The hatch of a grinding drum has to hold in water-based slurry and dry powder. This seal lies between the drum and a curved cover.

Sizes, all centred on the hatch:
- Drum: 203 mm outside radius, with an opening 220 mm long and 190 mm wide.
- Cover: 280 mm long, 76° of arc, corners of 4 mm radius, 209 mm inside radius when shut.
- A metal stop plate under the cover, 240 mm long and 64° of arc, fixes the shut gap at 6 mm. The seal must not get under it.
- The clamp's two screws give about 25 kN in all, at 40 N m each.

The hatch is opened for every batch, and the seal must stay with the cover when it is lifted off. 200 are needed a year.

With a fixed gap of 6 mm, the free thickness sets the squeeze: 8 mm of rubber is pressed by 25%. Soft natural rubber, 35 Shore A, suits water-based slurry and needs little force.

The outline follows the cover. The hole is 252 mm long and 68° of arc, which leaves a band 14 mm wide. Its area is about 15,000 mm², so 25 kN can give up to 1.7 MPa; whether that closes the gap fully is to be tested.

Squeezed rubber keeps its volume, so the band spreads by about 2.3 mm on each side. The stop plate is 6 mm away at the ends and 7 mm along the sides, so the rubber doesn't creep under it. The hole's 15 mm corners make the band wider there, not narrower.

It is cut in one piece from flat sheet, bends to the cover's curve and is glued on.

CAD program (OpenSCAD, mm):

```openscad
// Gasket.

$fn = 96;

DRUM_R = 203;
COVER = [280, 76, 4];
GASKET_HOLE = [252, 68, 15];
GASKET_T = 8;  // 35 Shore A, drawn at its free thickness
STOP_T = 6;
COVER_R = DRUM_R + STOP_T;

eps = 0.01;

// A rounded rectangle rolled about y to this inside radius.
// size = [length along y, arc in degrees, corner radius]
module curved_plate(size, radius, t) {
    length = size[0];
    arc = size[1];
    corner = size[2];

    difference() {
        rotate([-90, 0, 0])
            rotate([0, 0, -90 - arc / 2])
                rotate_extrude(angle = arc, $fn = 360)
                    translate([radius, -length / 2])
                        square([t, length]);

        // round the four corners, square to the plate at its ends
        for (i = [0, 1], j = [0, 1])
            mirror([i, 0, 0])
                mirror([0, j, 0])
                    rotate([0, arc / 2, 0])
                        translate([-corner, length / 2 - corner, radius - corner])
                            linear_extrude(height = t + 2 * corner)
                                difference() {
                                    square(corner + eps);
                                    circle(r = corner);
                                }
    }
}

difference() {
    curved_plate(COVER, COVER_R - GASKET_T, GASKET_T);
    curved_plate(GASKET_HOLE, COVER_R - GASKET_T - 1, GASKET_T + 2);
}
```
